- Raises and lowers a grinder's head, which hangs on it.
- Datum: the underside of a fixed steel bridge at the top of the column; z up.
- Bridge: 30 thick, with a bush of bore 17. A thrust bearing for a 17 shaft lies on it, with its top at z = 36.
- Under the bridge: a loose hardened washer, bore 17, 1.5 thick.
- Above the bearing: 1 mm of shims and a bevel gear 17 long, bore 14, key 5 x 5 x 12, held by an M10 lock nut on a washer 2 thick. The gear turns half as fast as the handwheel.
- Handwheel dial: 200 divisions of 0.005 mm.
- Feed nut: bronze, threaded to suit, working between z = -152 and -542. The head has a 25 bore above it.
- Load: 700 N down from the head's weight and the friction of its ways, 120 N up from grinding. The head must not sink by itself.
- 300 a year.

The dial makes 1 mm per handwheel turn, and the gear halves the speed, so the screw needs a lead of 2: Tr20 x 2. Its lead angle is only 1.9 degrees, so the head stays where it is left.

The screw hangs. The M10 nut clamps gear and shims on a shoulder at z = 36, and they rest on the thrust bearing. The long part is therefore pulled and can't buckle. The weakest section is the undercut of the M10 thread, 7.8 across. The load puts 700 / 48 = 15 N/mm² on it, and the nut far more: tightened to 15 N m, it clamps with about 15 / (0.2 x 0.01) = 7500 N, or 7500 / 48 = 156 N/mm². With the twist of tightening that makes about 220 in all, and normalised C45 yields at 305. Tighten the nut to 15 N m and no further, as the head hangs on this undercut.

Below the bridge a collar of 20 faces the washer with 0.2 of float. It only works if the head is pushed up harder than it weighs.

The thread ends at -551, 9 past the nut's lowest point. A neck of 17 parts it from the collar, and the 17 journal runs in the bush.

It is turned from C45 bar, with one milled keyseat.

The part in FreeCAD (millimetres):

```python
"""Elevating screw."""

import FreeCAD as App
import Part
from FreeCAD import Vector

PITCH = {3: 0.5, 4: 0.7, 5: 0.8, 6: 1, 8: 1.25, 10: 1.5, 12: 1.75, 16: 2}
SLIP = 0.02
STAND_TOP = 655
BED_PAD = 115
FEED_D = 20
JOURNAL_D = 17
HUB_BORE = 14
COLUMN_Z = STAND_TOP + BED_PAD
SPINDLE_HIGH = 1343
HEAD_HALF = 90
SLOT_HIGH = SPINDLE_HIGH - COLUMN_Z
WAY_TOP = SLOT_HIGH + HEAD_HALF
BRIDGE_T, THRUST_SINK, THRUST_H, LIFT_SCREW_END = 30, 3, 9, 112
SHIM_T, LIFT_WASHER_T, LIFT_FLOAT = 1, 1.5, 0.2  # shims under the bevel gear; the washer under the bridge, and the screw's end float


def turned(profile):
    """Revolves (diameter, z) about Z."""
    points = [Vector(d / 2, 0, z) for d, z in profile]
    face = Part.Face(Part.makePolygon(points + points[:1]))
    return face.revolve(Vector(0, 0, 0), Vector(0, 0, 1), 360)


def relief(d, z, toward, pitch=None):
    """The profile of a thread's undercut: from its shoulder at z, for two pitches toward +z or -z."""
    pitch = pitch or PITCH[d]
    root = round(d - 1.5 * pitch, 1)
    return [(root, z), (root, z + 2 * toward * pitch), (d, z + 2 * toward * pitch)]


KEYS = {12: (4, 4, 2.5, 1.8), 14: (5, 5, 3, 2.3), 24: (8, 7, 4, 3.3)}  # DIN 6885 by shaft: width, height, depth in shaft and hub
KEY_ROOT = 0.5


def key_body(d, length):
    """Lies on the +x side of a shaft along z."""
    width, height, depth, _ = KEYS[d]
    x, r = d / 2 - depth, width / 2
    h = length / 2 - r
    a, b, c, e = Vector(x, -r, -h), Vector(x, r, -h), Vector(x, r, h), Vector(x, -r, h)
    slot = Part.Wire([
        Part.Arc(a, Vector(x, 0, -length / 2), b).toShape(),
        Part.LineSegment(b, c).toShape(),
        Part.Arc(c, Vector(x, 0, length / 2), e).toShape(),
        Part.LineSegment(e, a).toShape(),
    ])
    key = Part.Face(slot).extrude(Vector(height, 0, 0))
    return key.makeFillet(KEY_ROOT, [edge for edge in key.Edges if edge.CenterOfMass.x < x + 0.01])


def keyseat(shaft, d, z, length):
    return shaft.cut(key_body(d, length).translated(Vector(0, 0, z)))


GEAR_SHOULDER, COLLAR_FACE = BRIDGE_T - THRUST_SINK + THRUST_H, -LIFT_FLOAT - LIFT_WASHER_T  # from the bridge's underside
GEAR_Z, GEAR_HUB = GEAR_SHOULDER + SHIM_T, 17  # the bevel gear's back, and its length
LIFT_THREAD, LIFT_ROOT, LIFT_COLLAR, GEAR_TOP = (LIFT_SCREW_END - WAY_TOP, -12), 17, (FEED_D, -6), GEAR_Z + GEAR_HUB - 1
GEAR_SEAT = [(HUB_BORE - 1, GEAR_TOP), (HUB_BORE - SLIP, GEAR_TOP - 0.5), (HUB_BORE - SLIP, GEAR_SHOULDER), (JOURNAL_D - 0.4, GEAR_SHOULDER),
             (JOURNAL_D - 0.03, GEAR_SHOULDER - 0.5), (JOURNAL_D - 0.03, COLLAR_FACE), (LIFT_COLLAR[0], COLLAR_FACE)]

(end, start), top = LIFT_THREAD, GEAR_TOP + 16
screw = turned([(0, end), (LIFT_ROOT, end), (FEED_D, end + 1.5), (FEED_D, start), (LIFT_ROOT, start), (LIFT_ROOT, LIFT_COLLAR[1]), LIFT_COLLAR, *GEAR_SEAT[::-1],
                *relief(10, GEAR_TOP, 1), (10, top - 1), (8, top), (0, top)])
screw = keyseat(screw, HUB_BORE, GEAR_Z + 8, 12)

result = screw
Part.show(result)
```
